- Third leaf down in a trailer spring, and the one that two rebound clips are fixed to.
- Datum: the lowest point of its top face, which matches the leaf above at 686 mm radius. That leaf slides on it, so nothing may stand proud. The radius is as bolted up: free, this leaf has 0.4° more camber, which the bolt draws out.
- The clips are 25 mm wide and lie flat against the underside, centred 20.8° each side of the datum about the arc's centre. Each is held by one 8 mm rivet, set from above.
- The leaf below ends 205 mm from the centre along the curve.
- An M8 bolt passes through the middle.
- Load: up to 6,355 N pressing on each tip, and 339 N·m at the axle clamp. That is at the bump, at 1.85 times the rated load.
- Height available: 8 mm, paint included. The clips are 46.45 mm wide inside.
- 20,000 a year, for use in salt water.

The rivet holes are the new risk in this leaf, so it ends soon after them, which keeps the bending there down. At 560 mm long, the leaf ends 29.5 mm beyond each hole. With the full 6,355 N on the tip, the nominal stress there is about 650 MPa, even with the whole 15 mm countersink width counted as missing. At the clamp it is 762 MPa. The leaf works hardest where the leaf below ends, 75 mm from the tip: up to 477 N·m there gives about 1,070 MPa, and hardened leaf spring steel yields at 1,200 MPa or more.

The countersinks face up, so the rivet tails can finish below the sliding face. At 90° and 15 mm across they are 3.4 mm deep, which leaves 4.5 mm of straight hole. The holes are 8.2 mm and square to the curve, so the clips lie flat.

The bar is 44.45 × 7.94 mm spring steel with rounded edges, curved over its whole length. The program draws it bolted up, to match the leaf above. It is formed tighter, to 674 mm radius on the top face: each half then turns through 23.65° instead of 23.25°, and the bolt draws out the 0.4° between them. Formed to 686 mm, its free tips would stand 0.9 mm too low. All the holes, including the 8.5 mm one for the bolt, are made while it is soft. Then it is hardened, peened and painted.

The part in FreeCAD (millimetres):

```python
"""Clip leaf, as bolted up; free, it is formed to 674 radius on the top face. The origin is at mid-thickness, 3.97 below the datum on the top face; z points up."""

from math import degrees

import FreeCAD as App
import Part
from FreeCAD import Vector

LEAF_W = 44.45  # 1 3/4 inch, for a hanger 47 to 50 wide inside
LEAF_T = 7.938  # 5/16 inch
LEAF_PITCH = 8  # a leaf and its paint
LEAF_EDGE_R = 3
CAMBER_R = 670  # top face of the main leaf
LEAF_LENGTH = 560
CENTRE_HOLE_D = 8.5
CLIP_LEAF = 3  # they are riveted to the third leaf
CLIP_ANGLE = 20.8  # each side of the bolt
RIVET_HOLE_D = 8.2
RIVET_SINK_D = 15  # 90 degree countersink in the clip leaf, for the upset tail of an 8 x 14 rivet

radius = CAMBER_R + (CLIP_LEAF - 1) * LEAF_PITCH + LEAF_T / 2
angle = degrees(LEAF_LENGTH / 2 / radius)


def on_arc(radius, angle):
    """A place on an arc that rises each side of the origin, with z toward the arc's centre."""
    return App.Placement(
        Vector(0, 0, 0),
        App.Rotation(Vector(0, 1, 0), -angle),
        Vector(0, 0, radius),
    )


def clip_seat(side):
    """Where a clip lies on the clip leaf's centre line; side is -1 or 1."""
    return on_arc(radius, side * CLIP_ANGLE)


section = Part.Face(
    Part.makePolygon(
        [
            Vector(0, -LEAF_W / 2, -LEAF_T / 2),
            Vector(0, LEAF_W / 2, -LEAF_T / 2),
            Vector(0, LEAF_W / 2, LEAF_T / 2),
            Vector(0, -LEAF_W / 2, LEAF_T / 2),
            Vector(0, -LEAF_W / 2, -LEAF_T / 2),
        ]
    )
)
leaf = section.revolve(Vector(0, 0, radius), Vector(0, 1, 0), 2 * angle)
leaf.rotate(Vector(0, 0, radius), Vector(0, 1, 0), -angle)
long_edges = [edge for edge in leaf.Edges if isinstance(edge.Curve, Part.Circle)]
leaf = leaf.makeFillet(LEAF_EDGE_R, long_edges)
centre_hole = Part.makeCylinder(CENTRE_HOLE_D / 2, 2 * LEAF_T, Vector(0, 0, -LEAF_T))
leaf = leaf.cut(centre_hole)

# the countersink runs on upward, to clear the hollow top face
rivet_profile = [
    (0, -2 * LEAF_T),
    (RIVET_HOLE_D / 2, -2 * LEAF_T),
    (RIVET_HOLE_D / 2, (RIVET_HOLE_D - RIVET_SINK_D) / 2),
    (RIVET_SINK_D / 2, 0),
    (RIVET_SINK_D / 2, LEAF_T),
    (0, LEAF_T),
    (0, -2 * LEAF_T),
]
rivet_hole = Part.Face(
    Part.makePolygon([Vector(0, y, LEAF_T / 2 + z) for y, z in rivet_profile])
).revolve(Vector(0, 0, 0), Vector(0, 0, 1), 360)
for side in (-1, 1):
    hole = rivet_hole.copy()
    hole.Placement = clip_seat(side)
    leaf = leaf.cut(hole)

result = leaf
Part.show(result)
```
